Design the cylindrical shell of a small horizontal electric boiler that feeds an autoclave with steam.

- A ring flange closes the front and a dished head the back; both are welded on and made to suit the shell.
- Two heaters reach 430 mm in from the front. They lie side by side, 126 mm apart and 67 mm below the axis, with fittings up to 70 mm across.
- The straight part holds at least 33 litres.
- Connections, from the front edge: at 68 mm, a 26.9 mm steam pipe on top and a 17.4 mm drain below; at 43 mm, two 12.7 mm gauge pipes on the right, 45 degrees above and below level; at 188 mm, a 12.3 mm spigot, 30 degrees right of the top.
- Two 25 mm posts carry it, 308 mm back, 50 degrees either side of the lowest line.
- Working pressure 1.2 bar; no yielding at 1.8 bar.
- 120 a year.

A shell 320 mm across and 490 mm long holds π/4 x 314² x 490, or 37.9 litres. The heaters end 60 mm short of its back edge. Their fittings reach about 127 mm from the axis, inside the bore's radius of 157 mm.

The wall is 3.04 mm. Pressure needs far less: at 1.8 bar the hoop stress is 0.18 x 158.5 / 3.04 = 9 MPa. The thickness serves the welds, since five connections, two posts, the flange and the head all join this sheet.

Stainless 304 stands steam, and hot water that is low in chlorides. Boiling concentrates them, and above about 60 °C they can crack this steel at its welds, so the boiler must be fed with low-chloride water and drained regularly. The sheet is laser cut with its holes, rolled and seam welded.

The seam runs along the right-hand side at axis height. The nearest holes, for the gauge pipes, are centred 126 mm round the shell from it, so no connection is welded over the seam. The steam and drain holes have 0.3 mm of play; the three small ones are all 13 mm.

The model, in CadQuery:

```python
"""Drum. Its front edge lies on z = 0 and z runs to the back; +x is right and +y is down."""

from math import cos, radians, sin
import cadquery as cq

WALL = 3.04
PLATE_10 = 9.53
PLATE_13 = 12.7
STEAM_PORTS = {"valve": (80, 270), "riser": (360, 90)}
STUB_PLAY = 0.3
NIPPLE_D = 17.4
STEAM_PIPE_D = 26.9
COVER_Y = 270
DRUM_D = 320
DRUM_L = 490
DRUM_Y = COVER_Y + PLATE_10 + PLATE_13
RISER_Y = STEAM_PORTS["riser"][0]
DRUM_PORTS = {"switch": (480, 300), "glass top": (335, 315), "glass foot": (335, 45)}


def polar(r, angle):
    return r * cos(radians(angle)), r * sin(radians(angle))


def radial(r, angle, z):
    """A place on a cylinder, facing outward, with x round the cylinder."""
    return cq.Plane(
        origin=(*polar(r, angle), z),
        xDir=(*polar(1, angle + 90), 0),
        normal=(*polar(1, angle), 0),
    )


def ports(table, start, hole):
    return [(y - start, angle, hole) for y, angle in table.values()]


DRUM_HOLES = ports(DRUM_PORTS, DRUM_Y, 13) + [(RISER_Y - DRUM_Y, angle, d + STUB_PLAY) for angle, d in ((90, NIPPLE_D), (270, STEAM_PIPE_D))]
d = DRUM_D
t = WALL
length = DRUM_L
holes = DRUM_HOLES

piece = cq.Workplane("XY").circle(d / 2).circle(d / 2 - t).extrude(length)
for z, angle, hole in holes:
    piece = piece.cut(
        cq.Workplane(radial(d / 2, angle, z))
        .workplane(offset=-t - 3)
        .circle(hole / 2)
        .extrude(t + 4)
    )

result = piece
```
